- Front panel of a dog ball launcher: one button, three lights, and the board behind them.
- Datum: a point on the body's front surface, 63 above the floor. v runs up the surface, which leans back 4.4°; depths are measured inward from the plane that touches the surface there; mm.
- Lower shell: 2 to 2.3 thick, slides down over the panel. Its notch is about 21.7 wide, ends at v 28 with top corners of radius 8.4, and is open below.
- Base: edge at v −28; its lip rises behind to v −25.4, at depth 2.9. Two uprights at x ±14.7, 1.2 to 1.9 thick, have their front edges at depth 4.8 and carry the panel.
- Board: 24 x 51, face at depth 9, with holes at v −19.5 and 21.5 for 2.2 x 6.5 tapping screws.
- Button: 7.4 across, with a flange of 9.8 behind the face, v −9.5, pressed with 1.6 N.
- Lights: v 3, 9.5 and 16.
- Wet noses. 50,000 a year.

The panel stays on the base while the shell comes down over it, so everything wider than the notch must lie behind the shell. Two wings, 33.4 mm across in all and 1.6 mm thick, do that. They rest on the uprights and give a surface for cement. Two small ribs between the uprights centre the panel with about 0.2 mm a side.

It is moulded in ABS, with its outer face on the body's own curve. The back of the face is flat, so the face is 2 mm thick at the datum and thins to about 1.3 mm at the foot and 1.2 mm at the top. The sides are about 1.3 mm. Below v −24 the sides are cut away, so only the face passes in front of the base's lip.

Two bosses reach from the face to depth 9 and take the board's screws, which sets the distance from switch to button. The button's hole is 7.85 mm, loose enough for a 7.4 mm button to slide. Three 2.2 mm holes let the lights through.

Left open, the light holes would let a wet nose wet the board. So a clear acrylic window is cemented to the flat back of the face before the board goes in: a plate of 5 x 18 mm, 1 mm thick, with its middle at v 9.5, and on it three pins, 2 mm across and 1.7 mm long, that stand in the holes. They end level with the surface at v 16 and 0.3 mm below it at v 3. Loose plugs from the front would have no stop: the holes taper by only 1° a side, so 0.05 mm in diameter would shift a plug by 1.4 mm.

The gap of about 0.2 mm round the button must stay open, since the button moves, and wet can still come in there. The control board's designer is therefore asked for a coat of lacquer on the board and a sealed switch of the same height, also pressed with 1.6 N. Until the board has both, a wet nose can still wet it through this gap, and the panel fails that need.

The part in FreeCAD (millimetres):

```python
"""Control strip, the front panel: the datum is the origin, v runs along y, and depth along -z."""

import FreeCAD as App
import Part
from FreeCAD import Vector
from math import atan, cos, degrees, prod, radians, sin, sqrt, tan

RIB = 1.2
DRAFT = 1  # degrees
RIB_DRAFT = 0.6  # degrees
SMALL_BOSS = 4.8
SMALL_PILOT = 1.7
SKIN = [(0, 137, 135, 124, 3.8), (80, 134, 128, 119, 2.5), (160, 116, 111, 109, 2), (240, 75, 86, 96, 2)]
REAR_FULLNESS = 2.2
STATIONS = [120 + 7.5 * k for k in range(48)]  # degrees round the body
STRIP_Z, STRIP_W, STRIP_H, STRIP_R, STRIP_DEEP = 63, 21, 55.4, 8, 2
BUTTON_V, BUTTON_D = -9.5, 7.4  # places on the strip count upward from its middle
LIGHTS_V, LIGHT_D = (3, 9.5, 16), 2.2
STRIP_SCREWS_V = (-19.5, 21.5)
CONTROL_DEEP = 9  # face of the control board
STRIP_BACK = 4.8
STRIP_SIDE = 1.4
STRIP_STEP = -24
WING_V, WING_L, WING_T = -4, 36, 1.6  # wings behind the shell
STAND_X = 14.7


def through(rows, at, column=1):
    """The smooth curve through a table's rows."""
    return sum(r[column] * prod((at - o[0]) / (r[0] - o[0]) for o in rows if o is not r) for r in rows)


def skin_radius(angle, z):
    c, s = cos(radians(angle)), sin(radians(angle))
    long, n = (through(SKIN, z, 1), through(SKIN, z, 4)) if s < 0 else (through(SKIN, z, 2), REAR_FULLNESS)
    return (abs(c / through(SKIN, z, 3)) ** n + abs(s / long) ** n) ** (-1 / n)


def skin_point(angle, z):
    r = skin_radius(angle, z)
    return Vector(r * cos(radians(angle)), r * sin(radians(angle)), z)


def ring(z):
    """A closed curve round the body, on the skin at one level."""
    curve = Part.BSplineCurve()
    curve.interpolate(
        Points=[skin_point(angle, z) for angle in STATIONS],
        PeriodicFlag=True,
        Parameters=[float(k) for k in range(len(STATIONS) + 1)],
    )
    return Part.Wire([curve.toShape()])


def wall(low, high, steps=6):
    """Rings up the skin from one level to another."""
    return [ring(low + (high - low) * k / steps) for k in range(steps + 1)]


def post(d, v, z0, z1, draft=DRAFT):
    """A round boss or hole at height v on the strip, d across at z0, that narrows toward z1."""
    base, way, long = Vector(0, v, z0), Vector(0, 0, z1 - z0), abs(z1 - z0)
    if draft:
        return Part.makeCone(d / 2, d / 2 - long * tan(radians(draft)), long, base, way)
    return Part.makeCylinder(d / 2, long, base, way)


def outline(w, h, z, r=0):
    """A rectangle, w by h, with corners of radius r."""
    x, y = w / 2, h / 2
    if not r:
        return Part.makePolygon([Vector(-x, -y, z), Vector(x, -y, z), Vector(x, y, z), Vector(-x, y, z), Vector(-x, -y, z)])
    d = r * (1 - sqrt(0.5))
    curves = [
        Part.LineSegment(Vector(r - x, -y, z), Vector(x - r, -y, z)),
        Part.Arc(Vector(x - r, -y, z), Vector(x - d, d - y, z), Vector(x, r - y, z)),
        Part.LineSegment(Vector(x, r - y, z), Vector(x, y - r, z)),
        Part.Arc(Vector(x, y - r, z), Vector(x - d, y - d, z), Vector(x - r, y, z)),
        Part.LineSegment(Vector(x - r, y, z), Vector(r - x, y, z)),
        Part.Arc(Vector(r - x, y, z), Vector(d - x, y - d, z), Vector(-x, y - r, z)),
        Part.LineSegment(Vector(-x, y - r, z), Vector(-x, r - y, z)),
        Part.Arc(Vector(-x, r - y, z), Vector(d - x, d - y, z), Vector(r - x, -y, z)),
    ]
    return Part.Wire([c.toShape() for c in curves])


def slab(w, h, v, z0, z1, r=0, draft=DRAFT):
    """A block or pocket centred at height v on the strip, w by h at z0 with corners of radius r, that narrows toward z1."""
    less = abs(z1 - z0) * tan(radians(draft))
    ends = [outline(w, h, z0, r), outline(w - 2 * less, h - 2 * less, z1, r - less if r else 0)]
    return Part.makeLoft(ends, True, True).translated(Vector(0, v, 0))


def rib(x, v0, v1, z, high, t=RIB):
    """A rib from v0 to v1 with its root at z; a negative height hangs."""
    tip = t / 2 - abs(high) * tan(radians(RIB_DRAFT))
    end = Part.makePolygon([
        Vector(x - t / 2, v0, z),
        Vector(x + t / 2, v0, z),
        Vector(x + tip, v0, z + high),
        Vector(x - tip, v0, z + high),
        Vector(x - t / 2, v0, z),
    ])
    return Part.Face(end).extrude(Vector(0, v1 - v0, 0))


STRIP_LEAN = atan((skin_radius(-90, STRIP_Z - 1) - skin_radius(-90, STRIP_Z + 1)) / 2)
STRIP = App.Placement(skin_point(-90, STRIP_Z), App.Rotation(Vector(1, 0, 0), 90 - degrees(STRIP_LEAN)))


def strip_shape(play, z0, z1, draft):
    """The strip's outline, round at the top and square where it meets the base."""
    shape = slab(STRIP_W + 2 * play, STRIP_H + 20 + 2 * play, -10, z0, z1, STRIP_R + play, draft)
    return shape.cut(Part.makeBox(100, 60, 40, Vector(-50, -STRIP_H / 2 - 60, -20)))


def strip_hollow():
    """The room behind the strip's face, and the step that clears the base's lip."""
    room = slab(STRIP_W - 2 * STRIP_SIDE + 0.4, STRIP_H + 20 - 2 * STRIP_SIDE + 0.4, -10, -STRIP_BACK, -STRIP_DEEP, STRIP_R - STRIP_SIDE + 0.2, 2)
    step = slab(120, 80, STRIP_STEP - 40, -STRIP_BACK, -STRIP_DEEP, draft=5)
    return room.fuse(step).removeSplitter()


def make_control_strip():
    body = Part.makeLoft(wall(20, 110), True, False, False, 8)
    strip = strip_shape(0.1, -STRIP_BACK, 2, 2).common(body.transformed(STRIP.inverse().toMatrix()))

    # wings, which lie on the base's uprights
    wings = slab(2 * STAND_X + 4, WING_L, WING_V, -STRIP_BACK, WING_T - STRIP_BACK, 2)
    strip = strip.fuse(wings).removeSplitter()
    strip = strip.cut(strip_hollow())

    added = []
    for side in (-1, 1):  # ribs that centre it between the uprights
        x = side * (STAND_X - 1.7)
        added.append(rib(x, WING_V - WING_L / 2 + 2, WING_V - WING_L / 2 + 12, -STRIP_BACK, -2.5))
    for v in STRIP_SCREWS_V:  # bosses for the board
        added.append(post(SMALL_BOSS, v, -STRIP_DEEP, -CONTROL_DEEP))
    strip = strip.multiFuse(added).removeSplitter()

    holes = [post(SMALL_PILOT, v, -STRIP_DEEP, -CONTROL_DEEP, 0) for v in STRIP_SCREWS_V]
    holes.append(post(BUTTON_D + 0.45, BUTTON_V, -STRIP_DEEP, 1, -DRAFT))
    for v in LIGHTS_V:  # closed by the pins of a clear window, cemented behind the face
        holes.append(post(LIGHT_D, v, -STRIP_DEEP, 1, -DRAFT))
    for hole in holes:
        strip = strip.cut(hole)
    return strip.removeSplitter()


result = make_control_strip()
Part.show(result)
```
